Fixed part of the left half of a drone's V-tail; 60 a year. Measure out from the tail fairing's face, and ahead of or behind the axis of a 6 × 4 mm carbon tube that runs right through.

- Section: symmetrical, 10% thick, from 69 ahead to 93 behind at the fairing; 18 ahead to 104 behind at 249 out, where a tip piece follows with a 3 mm peg 39 behind.
- Fairing: two tongues, 8 × 4.4 mm and 17 long, 52 ahead and 20 behind. Each has an upright 1.7 mm pilot hole, 11 out, for a 2.2 mm screw.
- Control surface: hinge 55 behind, nose radius 4.9 mm, ±25°, cut-out ending 240 out. Four bushes, 3 × 5 mm, at 17, 95, 165 and 224 out.
- Servo, 23.5 × 17 × 8 mm: axis 21 behind, 133 out, on a 40.3 × 40 mm cover underneath, whose middle lies 26.8 behind and 124.5 out. Four 2.2 mm screws hold the cover, 23.5 mm apart along the chord and 33.6 mm along the span. Its lead enters 21 ahead.

A pull-out loads it with 14 N, 161 mm out.

At the fairing, 14 N × 161 mm gives 2.25 N m. The tube takes that at 132 MPa, far below the strength of carbon, so the panel itself only has to hold its shape and pass the load on. Every gram sits at the end of a long boom, so it is a 0.8 mm shell of PA12, powder printed, with three inner ribs.

The tube slides in a 6.3 mm bore. Its collar is 14 mm long at the root and short behind each rib, with a small funnel ahead of each hidden one. The two tongues enter sockets with 0.15 mm a side and stop the panel turning on the tube. A screw from above goes through each.

The rear edge stops 0.6 mm ahead of the control surface's nose, and four lugs reach back with the bushes. Outside the cut-out a fixed strip 9 mm wide remains. A 4 mm hole through it lets the hinge rod in from the end.

The part in FreeCAD (millimetres):

```python
"""Left stabiliser: x forward, y outward, z up. The fairing's face lies at y = 35, and the tube's axis at x = -1021, z = 0."""

import math
import FreeCAD as App
import Part
from FreeCAD import Vector

SKIN = 0.8
SWEPT_SKIN = 0.86
SLIDE, BOND, LEAD_IN = 0.3, 0.2, 0.5  # play on a diameter, sliding and glued; chamfer at a hole's mouth
EDGE = 1.0  # thickness of trailing edges
PILOT_22 = 1.7
COLLAR_L = 2.5
FUNNEL_L = 3  # leads a spar into each hidden collar
TAIL_THICK = 0.10
TAIL_LE, TAIL_LE_SWEEP, TAIL_TE, TAIL_TE_SWEEP = -945, 11.5, -1113, 2.4
TAIL_ROOT, TAIL_SEAM = 35, 284
TAIL_CUT = 275  # the ruddervator's cut-out ends here, and leaves a fixed strip inside the seam
TAIL_SPAR_X = -1021
TAIL_SPAR_D = 6
TONGUE_X, TONGUE, TONGUE_SCREW, TONGUE_SEAT = (-969, -1041), (8, 17, 4.4), 46, 5.5
TAIL_RIBS, TAIL_PEG_X, TAIL_FUNNEL, TAIL_MOUTH_L = (92, 196, 240), -1060, 1.5, 14
TAIL_LEAD_X, TAIL_LEAD_D = -1000, 9  # passes a servo's plug
TAIL_SERVO = (23.5, 17, 8, 6)  # long, high, thick, ahead
TAIL_HINGE_X = -1076
TAIL_NOSE_R = 4.9
TAIL_SERVO_AT = Vector(-1042, 168, -0.8)
TAIL_LUGS = (52, 130, 200, 259)
TAIL_LUG_R = 3
LUG_W = 5
HINGE_ROD = 2
BUSH_D = 3
COVE = 0.6
CASE_GAP = 3.5
SIDES = (1, -1)  # left, right


def tan(degrees):
    return math.tan(math.radians(degrees))


def cos(degrees):
    return math.cos(math.radians(degrees))


def rod(d, start, end):
    way = Vector(*end) - Vector(*start)
    return Part.makeCylinder(d / 2, way.Length, Vector(*start), way)


def turned(profile, x=0.0, z=0.0):
    """A profile of radius and y, turned about a line along the span."""
    points = [Vector(r, y, 0) for r, y in profile]
    face = Part.Face(Part.makePolygon(points + points[:1]))
    return face.revolve(Vector(0, 0, 0), Vector(0, 1, 0), 360).translated(Vector(x, 0, z))


def bore(d, x, z, y0, y1):
    """A through hole along the span, with a lead-in at both ends."""
    r, mouth = d / 2, d / 2 + LEAD_IN
    return turned([(0, y0 - 1), (mouth, y0 - 1), (mouth, y0), (r, y0 + LEAD_IN),
                   (r, y1 - LEAD_IN), (mouth, y1), (mouth, y1 + 1), (0, y1 + 1)], x, z)


def funnel(d, x, z, end, way, deep):
    """The blank of a ring that ends at this y, and leads a tube that comes that way into its bore."""
    r, rim, mouth = d / 2, d / 2 + deep + SKIN, end - way * FUNNEL_L
    return turned([(0, mouth + way * deep), (r, mouth + way * deep), (r + deep, mouth), (rim, mouth), (rim, end), (0, end)], x, z)


def block(x0, x1, y0, y1, z0, z1):
    return Part.makeBox(x1 - x0, y1 - y0, z1 - z0, Vector(x0, y0, z0))


def depth(at, chord, thick):
    """Half the thickness of a NACA four-digit section, so far behind its nose."""
    f = at / chord
    return 5 * thick * chord * (0.2969 * f ** 0.5 - 0.126 * f - 0.3516 * f ** 2 + 0.2843 * f ** 3 - 0.1036 * f ** 4) + EDGE / 2 * f


def foil_point(at, side, chord, thick, wall=0.0):
    """A point on the upper (1) or lower (-1) face of a section."""
    h = depth(at, chord, thick)
    h = side * (h - wall * math.hypot(1, (depth(at + 0.01, chord, thick) - h) / 0.01))
    return Vector(-at, 0, h)


def curve(points):
    spline = Part.BSplineCurve()
    spline.interpolate(Points=points, Parameters=[float(k) for k in range(len(points))])
    return spline.toShape()


def line(start, end):
    return Part.LineSegment(start, end).toShape()


def foil(chord, thick):
    """A wing section, its nose at the origin."""
    points = [foil_point(chord * (1 - cos(k * 9)) / (1 - cos(14 * 9)), 1 if k > 0 else -1, chord, thick) for k in range(-14, 15)]
    return Part.Wire([curve(points), line(points[-1], points[0])])


def foil_room(chord, thick, wall, front, rear):
    """The room in a wing section, between two distances from its nose."""
    places = [(front ** 0.5 + (rear ** 0.5 - front ** 0.5) * k / 10) ** 2 for k in range(11)]
    upper = [foil_point(at, 1, chord, thick, wall) for at in places]
    lower = [foil_point(at, -1, chord, thick, wall) for at in places]
    return Part.Wire([curve(lower), line(lower[-1], upper[-1]), curve(upper[::-1]), line(upper[0], lower[0])])


def tail_edges(y):
    """Leading edge and chord of a tail panel, so far out."""
    nose = TAIL_LE - y * tan(TAIL_LE_SWEEP)
    return nose, nose - TAIL_TE + y * tan(TAIL_TE_SWEEP)


def tail_foil(y):
    nose, chord = tail_edges(y)
    return foil(chord, TAIL_THICK).translated(Vector(nose, y, 0))


def tail_room(y, rear_x, wall=SKIN):
    nose, chord = tail_edges(y)
    return foil_room(chord, TAIL_THICK, wall, 2.5, nose - rear_x).translated(Vector(nose, y, 0))


def lofted(sections):
    return Part.makeLoft(sections, True, True)


def slot(x, long, wide, y0, y1):
    """A slot along the span, its length along x."""
    r, a, b = wide / 2, x - (long - wide) / 2, x + (long - wide) / 2
    wire = Part.Wire([
        line(Vector(a, y0, -r), Vector(b, y0, -r)),
        Part.Arc(Vector(b, y0, -r), Vector(b + r, y0, 0), Vector(b, y0, r)).toShape(),
        line(Vector(b, y0, r), Vector(a, y0, r)),
        Part.Arc(Vector(a, y0, r), Vector(a - r, y0, 0), Vector(a, y0, -r)).toShape(),
    ])
    return Part.Face(wire).extrude(Vector(0, y1 - y0, 0))


def bay(servo):
    """A servo's opening, from its output axis: the middle and half its length, its ends, the cover's inner face, and the screws."""
    long, high, thick, ahead = servo
    x, y0, y1 = ahead - long / 2, -CASE_GAP - high - 1.5, 5
    screws = [(x + way * long / 2, y) for way in SIDES for y in (y0 - 3.3, y1 + 3.3)]
    return x, long / 2 + 6.2, y0, y1, -thick / 2 - 0.4, screws


def bay_frame(servo, at):
    x, half, y0, y1, z, screws = bay(servo)
    frame = block(x - half - 3.6, x + half + 3.6, y0 - 8, y1 + 8, z - 6, z + 1.5)
    return frame.fuse([rod(5.6, (*p, z), (*p, z + 7.5)) for p in screws]).removeSplitter().translated(at)


def bay_holes(servo, at):
    x, half, y0, y1, z, screws = bay(servo)
    holes = [block(x - half - 2.4, x + half + 2.4, y0 - 6.7, y1 + 6.7, z - 8, z), block(x - half, x + half, y0, y1, z - 1, z + 2)]
    return [h.translated(at) for h in holes + [rod(PILOT_22, (*p, z - 1), (*p, z + 6.3)) for p in screws]]


def hinge_lug(x, y, z, r, reach):
    lug = block(x, x + reach, y - LUG_W / 2, y + LUG_W / 2, z - r, z + r)
    return lug.fuse(rod(2 * r, (x, y - LUG_W / 2, z), (x, y + LUG_W / 2, z))).removeSplitter()


def lug_bores(x, z, lugs):
    return [bore(BUSH_D + BOND, x, z, y - LUG_W / 2, y + LUG_W / 2) for y in lugs]


def tail_spar_rod(d, y0, y1):
    return rod(d, (TAIL_SPAR_X, y0, 0), (TAIL_SPAR_X, y1, 0))


def tongue(x, play=0.0):
    w, long, h = TONGUE
    return block(x - w / 2 - play, x + w / 2 + play, TAIL_ROOT - 1, TAIL_ROOT + long + 2 * play, -h / 2 - play, h / 2 + play)


def make_inside():
    web = TAIL_HINGE_X + TAIL_NOSE_R + COVE + SKIN
    walls = [TAIL_ROOT + 1, *TAIL_RIBS, TAIL_SEAM - 1]
    rooms = [lofted([tail_room(a + SKIN / 2, web), tail_room(b - SKIN / 2, web)]) for a, b in zip(walls, walls[1:])]
    inside = rooms[0].fuse(rooms[1:])
    inside = inside.fuse(lofted([tail_room(y, TAIL_TE + 2, SWEPT_SKIN) for y in (TAIL_CUT + SKIN, TAIL_SEAM - 2)]))
    inside = inside.fuse(rod(TAIL_LEAD_D, (TAIL_LEAD_X, TAIL_ROOT - 1, 0), (TAIL_LEAD_X, TAIL_RIBS[0] + 2, 0)))
    inside = inside.fuse(slot(TAIL_SPAR_X - 20, 22, 7, TAIL_RIBS[0] - 2, TAIL_SEAM + 1)).removeSplitter()
    collars = [(TAIL_ROOT, TAIL_ROOT + TAIL_MOUTH_L), *((y, y + COLLAR_L) for y in walls[1:])]
    inside = inside.cut([tail_spar_rod(TAIL_SPAR_D + 2.3, *ends) for ends in collars])
    inside = inside.cut([funnel(TAIL_SPAR_D, TAIL_SPAR_X, 0, y, 1, TAIL_FUNNEL) for y in walls[1:]])
    inside = inside.cut([block(x - 5.6, x + 5.6, TAIL_ROOT, TAIL_ROOT + TONGUE[1] + 1.5, -10, 10) for x in TONGUE_X])
    return inside.cut(bay_frame(TAIL_SERVO, TAIL_SERVO_AT)).removeSplitter()


def make_left_stabiliser():
    stabiliser = lofted([tail_foil(TAIL_ROOT), tail_foil(TAIL_SEAM)])
    stabiliser = stabiliser.cut(block(-1200, TAIL_HINGE_X + TAIL_NOSE_R + COVE, 0, TAIL_CUT, -20, 20))
    stabiliser = stabiliser.cut(make_inside())
    stabiliser = stabiliser.fuse([hinge_lug(TAIL_HINGE_X, y, 0, TAIL_LUG_R, TAIL_NOSE_R + COVE + SKIN / 2) for y in TAIL_LUGS]).removeSplitter()
    stabiliser = stabiliser.cut(lug_bores(TAIL_HINGE_X, 0, TAIL_LUGS))
    stabiliser = stabiliser.cut(rod(HINGE_ROD + 2, (TAIL_HINGE_X, TAIL_CUT - 1, 0), (TAIL_HINGE_X, TAIL_SEAM + 1, 0)))  # the hinge rod goes in here
    stabiliser = stabiliser.cut(bore(TAIL_SPAR_D + SLIDE, TAIL_SPAR_X, 0, TAIL_ROOT, TAIL_SEAM))
    stabiliser = stabiliser.cut(bay_holes(TAIL_SERVO, TAIL_SERVO_AT))
    stabiliser = stabiliser.cut([tongue(x, SLIDE / 2) for x in TONGUE_X])
    stabiliser = stabiliser.cut(rod(3 + SLIDE, (TAIL_PEG_X, TAIL_SEAM - 3, 0), (TAIL_PEG_X, TAIL_SEAM + 1, 0)))
    for x in TONGUE_X:
        stabiliser = stabiliser.cut(Part.makeCylinder(2.4, 5, Vector(x, TONGUE_SCREW, TONGUE_SEAT)))
        stabiliser = stabiliser.cut(Part.makeCylinder(1.2, 30, Vector(x, TONGUE_SCREW, TONGUE_SEAT - 15)))
    return stabiliser.removeSplitter()


result = make_left_stabiliser()
Part.show(result)
```
